We need 400,000 bolts a year, two for each gearbox. Each clamps a stack of gears on a shaft with 25 kN and lets oil into that shaft along its axis. The shaft's end is tapped M16×1.5, 19 mm deep, and opens into a 14.5 mm oil bore. The bolt presses on a bearing's inner ring, whose face spans 26.2 to 32 mm diameter and stands 0.5 mm beyond the shaft's end. Measured outward from that face, a fixed plastic funnel has its floor at 5.3 mm, inside a 39.5 mm wall. The funnel's spout, up to 6.8 mm thick, reaches back along the axis to 3 mm below the face and must not touch the turning bolt. Speeds reach 9,500 rpm, in oil at up to 120 °C.

The floor of the funnel leaves 5.3 mm for the head, so it is a flat disc 4.5 mm thick with 0.8 mm to spare. Its 31 mm diameter presses on the bearing ring at 25,000/216 mm² = 116 MPa.

There is no height for an outside hexagon. An 8 mm socket, 6 mm deep, takes the key, and afterwards clears the spout by 0.6 mm a side. An M10 cap screw takes the same key in 5 mm. The spout reaches 1.5 mm past the socket's floor, into a 10 mm bore drilled from the thread's end. The turning bolt flings the oil onto the bore's wall. The socket, only 9.2 mm across its corners, keeps it from the mouth, and it runs on into the shaft's wider bore. In a socket 9 mm deep, the spout would end 1.5 mm short of the floor, and a 7.5 mm bore would hold the oil back until the open mouth let it out.

About 80 Nm gives the clamp load: 80/(0.2 × 0.016) = 25 kN. The bore runs through the threaded shank, which is weakest there in tension: 25,000/(167 − 79) = 284 MPa. The thin head also bends, so the tightening torque has to be proved by test.

The bolt is cold-headed from 23MnB4, drilled and hardened, with thread lock.

Its thread cannot be rolled right up to the head, yet the shaft's thread starts 0.5 mm below it. Without room for the run-out, the bolt jams there before the head clamps the ring. The shaft's designer is therefore asked for a counterbore in the shaft's mouth, 16.5 mm wide and 3 mm deep. To suit it, the bolt has a full thread to within 3 mm of its head. That leaves about 11 mm of thread engaged.

The part in FreeCAD (millimetres):

```python
"""End bolt."""

import math

import FreeCAD as App
import Part
from FreeCAD import Vector

END_BOLT = (16, 16)  # M16 x 1.5, with a full thread to within 3 mm of the head
END_HEAD = (15.5, 4.5)
END_SOCKET = (8, 6)  # the funnel's spout reaches past its floor
END_BORE = 10  # wider than the socket's corners, so that the oil runs into the shaft


def turned(profile):
    """A section of (r, z), revolved about Z."""
    points = [Vector(r, 0, z) for r, z in profile]
    face = Part.Face(Part.makePolygon(points + points[:1]))
    return face.revolve(Vector(0, 0, 0), Vector(0, 0, 1), 360)


def solid_of(outline):
    return turned([(0, outline[0][1]), *outline, (0, outline[-1][1])])


def rod(r, bottom, top, edge=1):
    return [(r - edge, bottom), (r, bottom + edge), (r, top - edge), (r - edge, top)]


END_BOLT_OUTLINE = [*rod(END_BOLT[0] / 2, -END_BOLT[1], 0)[:2], (END_BOLT[0] / 2, 0), (END_HEAD[0], 0), *rod(END_HEAD[0], 0, END_HEAD[1])[2:]]

bore = Part.makeCylinder(
    END_BORE / 2,
    END_BOLT[1] + END_HEAD[1] - END_SOCKET[1],  # from the thread's end to the socket's floor
    Vector(0, 0, -END_BOLT[1]),
)
bolt = solid_of(END_BOLT_OUTLINE).cut(bore)

corner = END_SOCKET[0] / 2 / math.cos(math.pi / 6)
corners = [
    Vector(corner * math.cos(i * math.pi / 3), corner * math.sin(i * math.pi / 3), END_HEAD[1])
    for i in range(6)
]
socket = Part.Face(Part.makePolygon(corners + corners[:1])).extrude(Vector(0, 0, -END_SOCKET[1]))

result = bolt.cut(socket)
Part.show(result)
```
